At the top of a robot's wheel suspension, this part holds down a coil spring of 32 mm outside and 23 mm inside diameter, and carries the rubber ring that ends the wheel's upward travel. An M10 rod with a 16 mm hexagon head runs down the spring's axis and pulls on the part from above. The rubber ring, 22 mm outside, 10.5 mm inside and 24 mm high, is to hang inside the spring with its lower face 57 mm below the spring's top end. Spring and ring together push up with as much as 1 kN; 400 are needed a year, for dry indoor use.

Everything here is round and shares one axis, so the cap is turned from 6061-T6 bar in one piece.

The rubber ring has to end 57 mm below the spring's top and is itself 24 mm high. That sets the spigot at 33 mm. At 22 mm diameter the spigot matches the ring and leaves 0.5 mm all round inside the spring, so it also keeps the spring centred. The ring is bonded to its end.

A 34 mm flange, 10 mm thick, covers the whole end of the spring. The 10.5 mm bore passes the rod, whose head rests on the flange. Even with the full 1 kN on the spigot, its ring section of 293 mm² sees only 3.4 MPa. Outside corners are chamfered by 0.5 mm, which leads the spigot into the coils.

The part in build123d (millimetres):

```python
"""Spring cap."""

from build123d import *

WHEEL_R = 100
SPRING_L = 85
SPRING_SINK = 2
SPRING_Z = WHEEL_R - SPRING_SINK
BUMP_Z = 126
BUMP_H = 24
CAP_SPIGOT, CAP_T = SPRING_Z + SPRING_L - BUMP_Z - BUMP_H, 10
SPRING_CAP = [(5.25, -CAP_SPIGOT), (11, -CAP_SPIGOT), (11, 0), (17, 0), (17, CAP_T), (5.25, CAP_T)]


def broken(points, edge=0.5):
    """A half section with its outside corners chamfered."""
    out = []
    for a, b, c in zip(points[-1:] + points[:-1], points, points[1:] + points[:1]):
        u, v = (Vector(a) - Vector(b)).normalized(), (Vector(c) - Vector(b)).normalized()
        out += [(b[0] + edge * w.X, b[1] + edge * w.Y) for w in (u, v)] if b[0] > 0 and v.cross(u).Z > 0.99 else [b]
    return out


def half_section(points, edge=0.5):
    with BuildSketch(Plane.XZ) as section:
        Polygon(*(broken(points, edge) if edge else points), align=None)
    return section.sketch


def tube_section(inner, outer, z0, z1, edge=0.0):
    return half_section([(inner, z0), (outer, z0), (outer, z1), (inner, z1)], edge)


points = SPRING_CAP
edge = 0.5
grooves = ()

with BuildPart() as part:
    revolve(half_section(points, edge), Axis.Z)
    for r, z0, z1 in grooves:
        revolve(tube_section(r, r + 3, z0, z1), Axis.Z, mode=Mode.SUBTRACT)

result = part.part
```
